Two bevel drives meet at the centre of a robot's wrist, one nested inside the other. This part holds the inner drive's bearing. Heights z are from the wrist's centre along the cross axis; x points away from the forearm.
- Reducer, at z = 35: a round spigot of Ø50, 1.5 mm high, and four M3 threads on Ø56 at ±40° and ±113° from x.
- Bearing: 17 × 26 × 5 mm, from z = 19 to 24, loaded with 0.9 kN sideways at peak.
- Outer bevel wheel: tips reach Ø48.3, teeth begin at z = 18.5, and its middle is hollow, Ø33, as far as z = 26.
- Inner bevel gear: its back is a 45° cone through radius 16, z = 14.
- The outer drive's pinion, also Ø48.3, comes in along −x; its teeth begin 18.5 mm from the centre.
- A hose guide needs two M3 threads at z = 14, 28 mm either side of x.
- It goes in through a Ø64 hole. Grease all round. 300 a year.

The bearing has to stand inside the outer wheel but be carried from outside it, so the part is a cup that reaches over the wheel's teeth. I turn it from 6061 bar, then mill it.

The rim is 62 mm outside and 50 mm inside. It centres on the reducer's spigot, passes the Ø64 hole, and leaves 0.8 mm round the wheel's tips. A web 3.5 mm thick lies between the two sets of teeth, 1 mm from the wheel's. It thickens inward to a Ø31 boss, which stands in the wheel's hollow with 1 mm to spare round it and 0.8 mm behind it, and holds the bearing against a lip. A 45° cone in front clears the inner gear.

On the pinion's side everything beyond x = −15 is cut away up to z = 30. The last 5 mm of the rim stays whole and keeps the seat round. The 0.9 kN then goes into the reducer's housing, through the rim and four long M3 screws, and never loads the wheel.

CAD program (build123d, mm):

```python
"""Cross bearing carrier."""

import math
from typing import NamedTuple
from build123d import *

LEAD_IN = 0.5
PRESS = 0.012
SHIM_T = 0.5
THREAD_PITCH = {3: 0.5, 4: 0.7, 5: 0.8, 6: 1, 8: 1.25, 10: 1.5, 12: 1.75}
CLEARANCE = {3: 3.4, 4: 4.5, 5: 5.5, 6: 6.6, 8: 9}
COUNTERSINK = {CLEARANCE[d]: 2.24 * d for d in (4, 5)}  # ISO 10642
DRILL_POINT = 0.3  # of its diameter
DOWN = (Align.CENTER, Align.CENTER, Align.MAX)


class Holes(NamedTuple):
    """Like holes. Each place lies in the face, with its z pointing out of the metal."""
    places: list
    d: float
    depth: float
    kind: str = "through"  # or "blind", "flat", "countersunk", "reamed", "blind reamed", "tapped", "tapped through"


class Turned(NamedTuple):
    """The outer and inner contours of a round piece, as (radius, z) with z rising."""
    outer: list
    inner: list


def circle_of(pcd, count, start=0, centre=(0, 0)):
    return at_angles(pcd, [start + 360 * k / count for k in range(count)], centre)


def at_angles(pcd, angles, centre=(0, 0)):
    return [(centre[0] + pcd / 2 * math.cos(math.radians(a)), centre[1] + pcd / 2 * math.sin(math.radians(a))) for a in angles]


def on(way, level, points=((0, 0),)):
    """Places on the face that looks along way ("+X" to "-Z") at that level; points give the other two coordinates."""
    k = "XYZ".index(way[1])
    normal = [float(way[0] + "1") * (i == k) for i in range(3)]
    return [Plane((*p[:k], level, *p[k:]), (k != 0, k == 0, 0), normal) for p in points]


def core_hole(holes):
    """Diameter and depth of the drilling under a blind thread or reamed seat."""
    if holes.kind == "blind reamed":
        return round(holes.d - 0.2, 1), holes.depth + 0.5
    pitch = THREAD_PITCH[holes.d]
    return holes.d - pitch, holes.depth + 2 * pitch


def drill(*patterns):
    for holes in patterns:
        with Locations(*[place.location for place in holes.places]):
            Cylinder(holes.d / 2, holes.depth, align=DOWN, mode=Mode.SUBTRACT)
            if holes.kind in ("tapped", "blind reamed"):
                d, depth = core_hole(holes)
                Cylinder(d / 2, depth, align=DOWN, mode=Mode.SUBTRACT)
                if holes.kind == "blind reamed":
                    with Locations((0, 0, -depth)):
                        Cone(0, d / 2, DRILL_POINT * d, align=DOWN, mode=Mode.SUBTRACT)
            elif holes.kind == "countersunk":
                Cone(holes.d / 2, COUNTERSINK[holes.d] / 2, (COUNTERSINK[holes.d] - holes.d) / 2, align=DOWN, mode=Mode.SUBTRACT)


def half_section(points):
    """A face in the xz plane through (radius, z) points."""
    return Face(Wire.make_polygon([(r, 0, z) for r, z in points]))


def stepped(start, steps, inside=False, edge=LEAD_IN):
    """A contour from (diameter, z of its end) steps, with its outside corners broken."""
    points, way = [], -1 if inside else 1
    for k, (d, end) in enumerate(steps):
        for z, sense, j in ((start, 1, k - 1), (end, -1, k + 1)):
            drop = way * (d - steps[j][0]) / 2 if 0 <= j < len(steps) else edge * 2
            c = min(edge, drop / 2) if drop > 0.4 else 0
            points += [(d / 2 - way * c, z), (d / 2, z + sense * c)][::sense] if c else [(d / 2, z)]
        start = end
    return points


def spin(turned, mode=Mode.ADD):
    inner = turned.inner or [(0, turned.outer[0][1]), (0, turned.outer[-1][1])]
    revolve(half_section([*turned.outer, *inner[::-1]]), Axis.Z, mode=mode)


class Reducer(NamedTuple):
    """A hollow reducer. Its flange seats on z = 0, the output looks up, the input shaft down."""
    name: str
    ratio: int
    grams: tuple  # housing, output, input shaft
    flange: tuple  # diameter, thickness, bolt circle, screws, their size
    body: tuple  # diameter, depth under the seat
    output: tuple  # diameter, height over the seat, bolt circle, screws, their size
    input: tuple  # diameter, depth under the seat, bolt circle, size of its six screws
    bore: float

    def flange_holes(self, centre=(0, 0)):
        return circle_of(*self.flange[2:4], 180 / self.flange[3], centre)

    def output_holes(self, centre=(0, 0)):
        return circle_of(*self.output[2:4], 180 / self.output[3], centre)

    def dowel(self):
        """Place and diameter of the dowel that clocks the output. It is pressed into the link and slides in here, so that no press loads the bearings."""
        return (self.output[2] / 2, 0), min(self.output[4], 6)

    def input_holes(self):
        return circle_of(self.input[2], 6, 30)


WRIST_REDUCER = Reducer("strain wave reducer, flat hollow unit 17, 50 to 1, 11 N m, with crossed roller bearing, bore 19", 50, (300, 140, 60), (84, 7, 74, 8, 3), (64, 9), (54, 17, 40, 12, 3), (25, 17, 0, 0), 19)
WRIST_BACK_HOLES, WRIST_BACK_SPIGOT = at_angles(56, (40, 113, -113, -40)), (50, 44, 1.5)  # M3, in the wrist reducer's back; outside, inside, height
GUIDE_SCREWS = circle_of(56, 2, 90)
B_SEAT_S = 44
MITRE_SHOULDER = 18.5
MITRE_BEARING_Z = MITRE_SHOULDER + SHIM_T
CARRIER_D, CARRIER_S0, CARRIER_S1, CARRIER_WEB_S, CARRIER_BOSS = 62, 14, B_SEAT_S - WRIST_REDUCER.body[1], 17.5, (31, 25.2)
CARRIER_SLOPE, CARRIER_CUT = (19.5, 3), (-15, 30)  # the web thickens from this radius, by so much; the cut's x, and how far it goes
CARRIER = Turned(stepped(CARRIER_S0, [(CARRIER_D, CARRIER_S1)]), [(13 + MITRE_BEARING_Z - CARRIER_S0, CARRIER_S0),
                 *stepped(MITRE_BEARING_Z, [(26 - PRESS, MITRE_BEARING_Z + 5), (22.5, CARRIER_BOSS[1]), (WRIST_BACK_SPIGOT[0], CARRIER_S1)], True, 0.3)[1:]])
CARRIER_HOLES = Holes(on("-Z", CARRIER_S0, WRIST_BACK_HOLES), CLEARANCE[3], CARRIER_S1 - CARRIER_S0)
CARRIER_TAPS = Holes(on("-Z", CARRIER_S0, GUIDE_SCREWS), 3, 7, "tapped")

(slope_r, rise), (cut_x, cut_s), (boss_d, boss_s), rim = CARRIER_SLOPE, CARRIER_CUT, CARRIER_BOSS, WRIST_BACK_SPIGOT[0] / 2
with BuildPart() as carrier:
    spin(CARRIER)
    wheel_room = [(rim, boss_s), (rim, CARRIER_WEB_S), (slope_r, CARRIER_WEB_S), (slope_r - rise, CARRIER_WEB_S + rise), (boss_d / 2, CARRIER_WEB_S + rise), (boss_d / 2, boss_s)]
    revolve(half_section(wheel_room), Axis.Z, mode=Mode.SUBTRACT)
    with Locations((cut_x, 0, 0)):
        Box(CARRIER_D, CARRIER_D, cut_s, align=(Align.MAX, Align.CENTER, Align.MIN), mode=Mode.SUBTRACT)
    drill(CARRIER_HOLES, CARRIER_TAPS)

result = carrier.part
```
